Design the chassis section that carries two circuit boards, inside a 75 mm bore. Datum: the chassis axis and this section's rear face. Length up to 85 mm.

Board A, 51 mm square, lies above the centre plane on 5 mm M3 spacers at 43 x 43 mm, centred at x = 40. The spacers stand on a 0.5 mm insulating plate. Its parts reach 25.4 mm above the axis. Board B, 42 x 62 mm, hangs below from M3 screws at x = 32 and 57, y = ±27. It has two spare M2.5 holes at x = 65.5, y = ±27.

Battery leads arrive from the rear at two terminals on board A, centred at y = ±11.5, wire entries 11.55 mm above the axis and 3.5 mm apart. Each set has a 5 x 16 mm fuse in line with the +y pole, a 4 x 16 mm fuse and a 2 mm lead. A pull on them must not reach the terminals. Cable ties are 2.5 mm wide.

Both ends meet 74/55 mm rings with four M3 holes on a 64 mm circle at 45 degrees. Pegs, 4 x 1.8 mm, come from the rear neighbour and sockets, 4.4 x 2 mm, wait in the front one, at radius 32.25 mm, 90 and 255 degrees. A hand leans on top with 100 N. 25 a year, no moulds.

Two boards on opposite faces of one tray need only 75 mm of length. Rings, rails, tray and lead supports are one piece in sintered PA12, built upright on the rear ring to keep the rings round.

The rails are 23 mm wide and 4 mm thick at the crown, and span 69 mm. A hand's 100 N gives 100 x 69 / 8 = 860 N mm, about 23 MPa on a 38 mm³ section. PA12 bears that briefly, so they need no rib.

Two saddles stand at the rear of the tray, 0.5 mm behind board A. Each has a post 6 mm thick and an arm that reaches back to x = 1. A trough in its top holds the 5 mm fuse level with its terminal pole. A groove under the arm, 3.1 mm wide, keeps the tie from sliding, so the saddle takes the pull. Two notches at the tray's rear edge let leads come up from below.

The part in FreeCAD (millimetres):

```python
"""Power bay."""

import math
import FreeCAD as App
import Part
from FreeCAD import Vector

M3_CLEAR = 3.4
M25_CLEAR = 2.7
LEAD_IN, EDGE_R = 0.4, 0.6
POWER_BAY = 75
RING_D, RING_BORE, RING_T = 74, 55, 3  # slides in the 75 mm bore of a 3 inch housing tube
RING_PCD = 64
RAIL_W = 23
RAIL_FLAT = 33
RAIL_ROOT_R = 1
TRAY_W = 73
TRAY_T = 2.5
NOTCH_W, NOTCH_DEPTH, NOTCH_Y, NOTCH_R = 15, 7.5, 13.5, 5.5
PEG_D, PEG_H, PEG_SOCKET, PEG_SOCKET_DEPTH = 4, 1.8, 4.4, 2  # pegs that pilot each joint
PEG_ANGLES = (90, 255)  # not opposite, so that a bay seats one way up only
SADDLE, SADDLE_X, SADDLE_OFFSET = (6, 8, 3.5), 11, 1  # post, width, depth of the arm: each pack's fuses and leads are tied to a saddle before their terminal
SADDLE_ARM, TIE, TIE_X, TIE_GROOVE = 7, (2.5, 1), 4.5, 0.5  # the tie, wide and thick, lies round the middle of the fuses
PACK_FUSE_D = 5
PACK_LEAD_D = 2
PRINT_PLAY = 0.3
PCB_T = 1.6
PLATE_T = 0.5
SPACER_H = 5
POWER_BOARD_X = 40
POWER_HOLES = 43
SENSOR_BOARD_X = 49
SENSOR_HOLES_X, SENSOR_SPARE_X, SENSOR_HOLES_Y = (-17, 8), 16.5, 27
LOW_TERMINAL = (3.5, 7, 8.6)
WIRE_ENTRY_Z = 3.2
POWER_PARTS = {
    "lower pack": (-20, 11.5, -90), "upper pack": (-20, -11.5, -90), "computer": (6.5, 18.5, 180), "spare": (9.5, -17, 0),
    "test": (-10, -20.5, 0), "trimmer": (1.3, -9, 0),
    "cells": (-21.5, 0, 90), "charge": (-6.5, 17.3, 180), "control": (21.5, -8, -90),
}
TRAY_TOP = TRAY_T / 2
PLATE_TOP = TRAY_TOP + PLATE_T
LEADS_Z = PLATE_TOP + SPACER_H + PCB_T + WIRE_ENTRY_Z
SADDLE_TOP = LEADS_Z - PACK_LEAD_D / 2
PLUS_Y = LOW_TERMINAL[0] / 2  # from a terminal's middle: its pack fuse and its minus lead lie in line with their poles
SADDLES_Y = [POWER_PARTS[name][1] for name in ("upper pack", "lower pack")]
SENSOR_HOLES = [(x, y) for x in SENSOR_HOLES_X for y in (-SENSOR_HOLES_Y, SENSOR_HOLES_Y)]
SENSOR_SPARES = [(SENSOR_SPARE_X, y) for y in (-SENSOR_HOLES_Y, SENSOR_HOLES_Y)]
X, Y, Z = Vector(1, 0, 0), Vector(0, 1, 0), Vector(0, 0, 1)


def corners(length, width):
    return [(x * length / 2, y * width / 2) for x in (-1, 1) for y in (-1, 1)]


def on_circle(diameter, first=45):
    return [(diameter / 2 * math.cos(math.radians(a)), diameter / 2 * math.sin(math.radians(a))) for a in range(first, 360, 90)]


def edges_along(block, axis):
    """The edges of a straight-edged block that are parallel to an axis."""
    return [e for e in block.Edges if abs(e.tangentAt(e.FirstParameter).dot(axis)) > 0.99]


def rounded_block(x, y, length, width, height, radius):
    """A block centred on (x, y, 0), with rounded upright edges."""
    block = Part.makeBox(length, width, height, Vector(x - length / 2, y - width / 2, -height / 2))
    return block.makeFillet(radius, edges_along(block, Z))


def cage(length, rail_width):
    """Two rings and two rails, with the holes and pegs of the bay joints."""
    peg_radius = (RING_D + RING_BORE) / 4
    peg_places = [(peg_radius * math.cos(math.radians(a)), peg_radius * math.sin(math.radians(a))) for a in PEG_ANGLES]
    span = length - 2 * RING_T

    # the seam of the tube lies at its side, clear of the rails
    tube = Part.makeCylinder(RING_D / 2, length).cut(Part.makeCylinder(RING_BORE / 2, length))
    tube = tube.rotated(Vector(0, 0, 0), Vector(1, 1, 1), 120)

    # all between the rings goes, except for the rails and their rounded roots
    gaps = [rounded_block(length / 2, side * (rail_width + RING_D) / 2, span, RING_D, 2 * RING_D, RAIL_ROOT_R) for side in (-1, 1)]
    rails = [
        Part.makeBox(span, 2 * rail_width, RING_D / 2, Vector(RING_T, -rail_width, z)).cut(gaps)
        for z in (RAIL_FLAT, -RAIL_FLAT - RING_D / 2)
    ]
    window = Part.makeBox(span, 2 * RING_D, 2 * RING_D, Vector(RING_T, -RING_D, -RING_D))
    frame = tube.cut(window.cut(rails))

    rims = [f for f in frame.Faces if isinstance(f.Surface, Part.Cylinder) and f.Surface.Radius >= RING_BORE / 2 - 0.01]
    frame = frame.makeFillet(EDGE_R, [
        e for f in rims for e in f.Edges
        if not isinstance(e.Curve, Part.Line) or e.Length > RING_T + 0.01
    ])

    holes = [Part.makeCylinder(M3_CLEAR / 2, length, Vector(0, y, z), X) for y, z in on_circle(RING_PCD)]
    sockets = [Part.makeCylinder(PEG_SOCKET / 2, PEG_SOCKET_DEPTH, Vector(0, y, z), X) for y, z in peg_places]
    frame = frame.cut(holes + sockets)
    mouths = [
        e for e in frame.Edges
        if isinstance(e.Curve, Part.Circle) and e.isClosed() and e.Curve.Radius < PEG_SOCKET
        and (abs(e.CenterOfMass.x) < 0.01 or abs(e.CenterOfMass.x - length) < 0.01)
    ]
    frame = frame.makeChamfer(LEAD_IN, mouths)

    pegs = [Part.makeCylinder(PEG_D / 2, PEG_H, Vector(length, y, z), X) for y, z in peg_places]
    frame = frame.fuse(pegs)
    return frame.makeChamfer(LEAD_IN, [e for e in frame.Edges if e.CenterOfMass.x > length + PEG_H - 0.01])


def bolt_holes(part):
    """The rims of the upright M3 holes."""
    return [e for e in part.Edges if isinstance(e.Curve, Part.Circle) and abs(e.Curve.Radius - M3_CLEAR / 2) < 0.01]


def cable_notches(*ends):
    """The two cable notches at each of these ends of a tray."""
    return [rounded_block(x, y, 2 * NOTCH_DEPTH, NOTCH_W, 2 * TRAY_T, NOTCH_R) for x in ends for y in (-NOTCH_Y, NOTCH_Y)]


def tray(length, notched_ends, holes):
    plate = Part.makeBox(length - 2 * EDGE_R, TRAY_W, TRAY_T, Vector(EDGE_R, -TRAY_W / 2, -TRAY_T / 2))
    plate = plate.makeFillet(EDGE_R, edges_along(plate, X))
    middle = RING_BORE + RING_T
    plate = plate.fuse(Part.makeBox(length, middle, TRAY_T, Vector(0, -middle / 2, -TRAY_T / 2))).removeSplitter()
    plate = plate.cut(cable_notches(*notched_ends) + holes)
    return plate.makeChamfer(LEAD_IN, bolt_holes(plate))


def power_tray_holes():
    places = [(POWER_BOARD_X + x, y, M3_CLEAR) for x, y in corners(POWER_HOLES, POWER_HOLES)]
    places += [(SENSOR_BOARD_X + x, y, M3_CLEAR) for x, y in SENSOR_HOLES]
    places += [(SENSOR_BOARD_X + x, y, M25_CLEAR) for x, y in SENSOR_SPARES]
    return [Part.makeCylinder(d / 2, 2 * TRAY_T, Vector(x, y, -TRAY_T)) for x, y, d in places]


front, back = SADDLE_X + SADDLE[0] / 2, SADDLE_X - SADDLE[0] / 2
underside = SADDLE_TOP - SADDLE[2]
saddle_y = SADDLE_OFFSET - SADDLE[1] / 2
side = [(back, 0), (front, 0), (front, SADDLE_TOP), (back - SADDLE_ARM, SADDLE_TOP), (back - SADDLE_ARM, underside), (back, underside), (back, 0)]
saddle = Part.Face(Part.makePolygon([Vector(x, saddle_y, z) for x, z in side])).extrude(Vector(0, SADDLE[1], 0))
saddle = saddle.makeFillet(EDGE_R, [e for e in edges_along(saddle, Y) if e.CenterOfMass.z > 0.01])
groove_w = TIE[0] + 2 * PRINT_PLAY
groove = Part.makeBox(groove_w, SADDLE[1], 2 * TIE_GROOVE, Vector(TIE_X - groove_w / 2, saddle_y, underside - TIE_GROOVE))
trough = Part.makeCylinder(PACK_FUSE_D / 2, front, Vector(0, PLUS_Y, LEADS_Z), X)  # trough of the pack fuse
saddle = saddle.cut(groove).cut(trough)

bay = cage(POWER_BAY, RAIL_W)
bay = bay.fuse([tray(POWER_BAY, (0,), power_tray_holes())] + [saddle.translated(Vector(0, y, 0)) for y in SADDLES_Y])

result = bay.removeSplitter()
Part.show(result)
```
